A three-core lead leaves a mini servo through a notch in the aluminium end wall. We need the piece that guards it there. It must keep a 20 N pull or push off the solder joints, and keep the lead from kinking at the edge.

Origin: the lead's middle, on the wall's outer face; x outward, z up, in mm.
- Lead: three round cores of 1.4, side by side, joined by a thin web.
- Wall: 1.15 thick. The notch is 5.4 wide and its top is at z 1.3. From below, the closing cover rises to z -1.0.
- Inside, two posts of the cover, 1.2 wide, stand at x -2.4, y ±2.9, up to z 2.5.
- Outside, a mounting ear overhangs by 6.9; stay under it.

The vehicles vibrate, and the lead is bent by hand at installation. 30,000 a year.

The piece has to bend with the lead and hold it without a clamp. TPU moulded directly over the cores does both, as it bonds to their insulation.

Three blocks in a row do the work. Inside, a flange of 7.0 x 3.8 mm, 1.2 mm thick, overlaps the notch by 0.8 mm at each side and 1.2 mm above. A pull bears on about 12.6 mm²: 20 / 12.6 = 1.6 MPa. A push is taken by the two posts, 0.05 mm behind the flange.

The neck fills the notch, 5.4 mm wide and 2.6 mm high. Its underside is at z -1.3, so the closing cover squeezes it by 0.3 mm and it can't rattle.

Outside, a sleeve 5.6 mm long spreads the bend and ends under the ear. It is 6.0 x 2.6 mm, with 0.6 mm of rubber above and below the cores.

The model, in CadQuery:

```python
"""Strain relief. Moulded over the lead, to whose insulation it bonds. Origin: on the lead's middle, at the aluminium end wall's outer face; x outward, z up."""

import cadquery as cq

BLEND_R = 0.3
SLEEVE_WALL = 1.15  # thickness of the aluminium end wall
CORE_D = 1.4
CORE_WEB = 0.6
RELIEF_L, RELIEF_W, RELIEF_H, RELIEF_NECK_W = 5.6, 6.0, 2.6, 5.4
RELIEF_FLANGE_T, RELIEF_FLANGE_W, RELIEF_FLANGE_H = 1.2, 7.0, 3.8  # it takes a pull on the lead to the aluminium end wall


def lead_section():
    """Three cores and the web between them."""
    return (
        cq.Sketch()
        .rect(2 * CORE_D, CORE_WEB)
        .push([(-CORE_D, 0), (0, 0), (CORE_D, 0)])
        .circle(CORE_D / 2)
        .reset()
        .clean()
    )


relief = cq.Workplane("YZ")
for start, length, width, height in ((0, RELIEF_L, RELIEF_W, RELIEF_H), (-SLEEVE_WALL, SLEEVE_WALL, RELIEF_NECK_W, RELIEF_H),
                                     (-SLEEVE_WALL - RELIEF_FLANGE_T, RELIEF_FLANGE_T, RELIEF_FLANGE_W, RELIEF_FLANGE_H)):
    block = (
        cq.Workplane("YZ", origin=(start, 0, (height - RELIEF_H) / 2))
        .rect(width, height)
        .extrude(length)
        .edges("|X")
        .fillet(BLEND_R)
    )
    relief = relief.union(block)

lead = (
    cq.Workplane("YZ", origin=(-SLEEVE_WALL - RELIEF_FLANGE_T - 1, 0, 0))
    .placeSketch(lead_section())
    .extrude(RELIEF_L + SLEEVE_WALL + RELIEF_FLANGE_T + 2)
)

result = relief.cut(lead)
```
